Background: a bowed bimetal strip in an asteroid rover snaps upward when warm and throws this part, which rides on nothing but the strip's two tips.

Datum: midway between the tips, at their height; x along the strip, z up.

- The tips are round, 0.5 mm thick and 10 mm wide, and must be held at x = ±29.46. The strip pushes outward with 50 N at most.
- Moving mass: 7 to 9 g.
- Travel: 0.3 mm down, onto pads at z = -3.9 under x = ±26.5 to ±30.5, and 2.7 mm up.
- The strip's middle is held by an M2 screw, head 4 mm across, top at z = 3.45. It is tightened from above with this part in place.
- Two loops of 0.5 mm wire keep the tips in, through x = ±27.9 at z = -2.3 and 2.4.
- -80 to +80 °C, vacuum, no grease. Two a year.

The part has to reach over the strip and squeeze it from both ends, so it becomes a bar with a hook at each end. I mill it from 7075-T6, profile first. The tips rock dry in their notches, so wear there is to be tested.

The notches open inward and have 0.8 mm root radii, in which the 0.25 mm tip radius can roll. At 11.4 mm the part is a little wider than the strip. The hooks end flat at z = -3.6, 0.3 mm above the pads.

The bar runs from z = 3.5 to 8.3. A round 8 mm window in its middle passes the screwdriver, and takes in the screw's head when the bridge is down. Two slots of 15.5 × 8 mm bring the mass to about 7.7 g. They leave two rails of 1.7 × 4.8 mm. With 50 N acting 5.9 mm below their middle, those see about 26 MPa. The loops pass through 1.2 mm holes.

CAD program (OpenSCAD, mm):

```openscad
// Bridge. The moving mass. The notches' roots are round

$fn = 96;
eps = 0.01;

strip_l = 59;
strip_t = 0.5;
strip_bow = 1.3;
pillar_w = 5;
strip_free = (strip_l - pillar_w) / 2;
strip_r = pow(strip_free, 2) / (2 * strip_bow);
strip_sweep = (strip_free - strip_t / 2) / strip_r * 180 / PI;
notch_root = pillar_w / 2 + strip_r * sin(strip_sweep) + strip_t / 2;
bridge_w = 11.4;
bridge_top = 8.3;
bridge_under = 3.5;
bridge_low = -3.6;
notch_r = 0.8;
bridge_holes = [[25.2, 4.8], [30.3, 3.3]];
keeper_x = 27.9;
keeper_z = [-2.3, 2.4];
keeper_hole = 1.2;
bridge_hole = 2;
bridge_window = [15.5, 8];
bridge_window_x = 12.8;

function polar(r, angle) = [r * cos(angle), r * sin(angle)];

root = notch_root - notch_r;

module half_profile() {
    difference() {
        polygon(concat(
            [for (a = [-74:2:72]) [root, 0] + polar(notch_r, a)],
            [[20.6, bridge_under], [0, bridge_under], [0, bridge_top], [22.8, bridge_top], [33.5, 4.7], [33.5, 0.2],
             [30.4, bridge_low], [26, bridge_low], [26, -1.5]]
        ));
        for (p = bridge_holes)
            translate(p) circle(d = bridge_hole);
        for (z = keeper_z)
            translate([keeper_x, z]) circle(d = keeper_hole);
    }
}

module slot(size) {
    hull()
        for (side = [-1, 1])
            translate([side * (size[0] - size[1]) / 2, 0]) circle(d = size[1]);
}

difference() {
    rotate([90, 0, 0])
        linear_extrude(height = bridge_w, center = true)
            union() {
                half_profile();
                mirror([1, 0]) half_profile();
            }
    translate([0, 0, bridge_under - eps])
        linear_extrude(height = bridge_top - bridge_under + 2 * eps) {
            circle(d = bridge_window[1]);
            for (x = [-bridge_window_x, bridge_window_x])
                translate([x, 0]) slot(bridge_window);
        }
}
```
